Design the runner on which a drone's battery slides into its cage. Two stand on the cage's laminate floor, one on each side.

- The battery has an anodised aluminium sleeve and weighs 2.3 kg. It is pushed in by hand, many times a week, and often arrives a little low.
- The sleeve's underside must run 4 mm above the floor.
- Measured inward from the cage's mouth, the sleeve ends at 178 mm and a bulkhead stands at 186 mm.
- The floor has two blind slots for each runner, centred at 52 and 160 mm from the mouth: 13.6 mm long, 6.2 mm wide and 1.2 mm deep.
- Grit and rain get in.
- Yearly need: 300.

The runner must be hard enough to wear slowly, kind to anodising, and easy to bond. Phenolic laminate is all three, and the profile can be routed from 6 mm sheet with the rail lying on its side. Tabs, ramp and running face then come from one cut. Stock sheet of 6 mm can be more than 6.2 mm thick, too much for the slots, so it is picked or sanded to 6.1 mm at most.

The rail is 6 mm wide, for the 6.2 mm slots, and 4 mm high. It is 181.5 mm long, so it reaches past the sleeve's front end and stops 4 mm before the bulkhead.

At the mouth the last 14 mm slope down to a toe of 0.8 mm. A sleeve that comes in low is lifted by this 13-degree ramp instead of hitting an end face. Two tabs, 1 mm deep, set the rail's place across the cage while the adhesive cures. Lengthwise the slots leave about 1 mm of play each way, so the toe is set 0.5 mm inside the mouth by hand; if it stood out, it would stop the battery's tail cap short of the cage. The tabs' inner corners have a radius of 1.7 mm, which a 3 mm cutter can follow.

The model, in FreeCAD:

```python
"""Floor rail, drawn on its side. The cage's mouth is at x = 116, and x falls inward; y runs up from the floor, z across the rail."""

import FreeCAD as App
import Part
from FreeCAD import Vector

CAGE_REAR = 116
TAB_W = 8
TOP_TAB = 1
FLOOR_RAIL = 4
RAIL_W, RAIL_FROM, RAIL_TO = 6, -66, CAGE_REAR - 0.5
RAMP, RAMP_TOE = 14, 0.8  # each rail runs out in a ramp at the cage's mouth
RAIL_TABS = (-44, 64)
high = FLOOR_RAIL

tabs = [(x + s * (TAB_W / 2 + out), out - TOP_TAB) for x in RAIL_TABS for s, out in ((-1, TOP_TAB), (-1, 0), (1, 0), (1, TOP_TAB))]
side = [(RAIL_FROM, 0), *tabs, (RAIL_TO, 0), (RAIL_TO, RAMP_TOE), (RAIL_TO - RAMP, high), (RAIL_FROM, high)]
points = [Vector(x, y, 0) for x, y in side]
part = Part.Face(Part.makePolygon(points + points[:1])).extrude(Vector(0, 0, RAIL_W))

# the edges across the rail where the tabs meet its underside
roots = [
    e for e in part.Edges
    if abs(e.CenterOfMass.z - RAIL_W / 2) < 0.1
    and abs(e.CenterOfMass.y) < 0.1
    and RAIL_FROM + 1 < e.CenterOfMass.x < RAIL_TO - 1
]
result = part.makeFillet(1.7, roots)
Part.show(result)
```
